- Holds a boom's box section in shape, at four places along its deeper half.
- The room inside the box is 240 wide and 446 high. Datum: the middle of its lower edge.
- All four plates of the box bear on the part's edges.
- On one side wall a guide runs at height 235. The slide presses there with up to 6 kN, and the whole of it may fall on one frame.
- Thin switch leads pass along the boom.
- The frame at the tail also takes the end cap: six M6 screws at ±100, at heights 90, 255 and 420.
- 240 a year.

A full plate would be stiffest, but leads have to pass, and a closed plate is weight on a cantilever. So the part is a ring: 240 × 446 outside, with a window of 150 × 351.

The legs decide the window's width. Each is 45 wide and 10 thick. With 6 kN at mid-height of a leg 351 long, held at both ends, the moment is 6,000 × 351 / 8 = 263 N m, and the stress 263,000 / 3,375 = 78 MPa. S355 bears that with a wide margin, even with no help from the box's wall.

Corners of R40 in the window soften the turn from leg to bar; R8 outside keeps clear of the seams in the box's corners.

All four frames have the six M6 threads, though only the tail uses them. One laser program and one drilling pattern then serve every frame.

The model, in CadQuery:

```python
"""Root frame. Heights are counted from the floor: the brief's datum, the middle of the lower edge, lies at z = 3055."""

import cadquery as cq

FLANGE_T = 25
HEAD_Z = 2995
COLUMN_TOP = HEAD_Z + FLANGE_T
BOOM_X = 130
BOOM_T = 10
BOOM_TOP = 3516
BOOM_TOP_T = 15
BOOM_Z = COLUMN_TOP + FLANGE_T
CAP_SCREWS = [(x, z) for x in (-100, 100) for z in (3145, 3310, 3475)]


def frame(width, z0, z1, radius):
    """A block with rounded corners, BOOM_T thick from y = 0, between the heights z0 and z1."""
    return (
        cq.Workplane("XZ", origin=(0, 0, (z0 + z1) / 2))
        .rect(width, z1 - z0)
        .extrude(-BOOM_T)
        .edges("|Y")
        .fillet(radius)
    )


bottom = BOOM_Z

plate = frame(2 * (BOOM_X - BOOM_T), bottom + BOOM_T, BOOM_TOP - BOOM_TOP_T, 8)
window = frame(150, bottom + 60, BOOM_TOP - 60, 40)
screw_holes = cq.Workplane("XZ").pushPoints(CAP_SCREWS).circle(6 / 2).extrude(-BOOM_T)

result = plate.cut(window).cut(screw_holes)
```
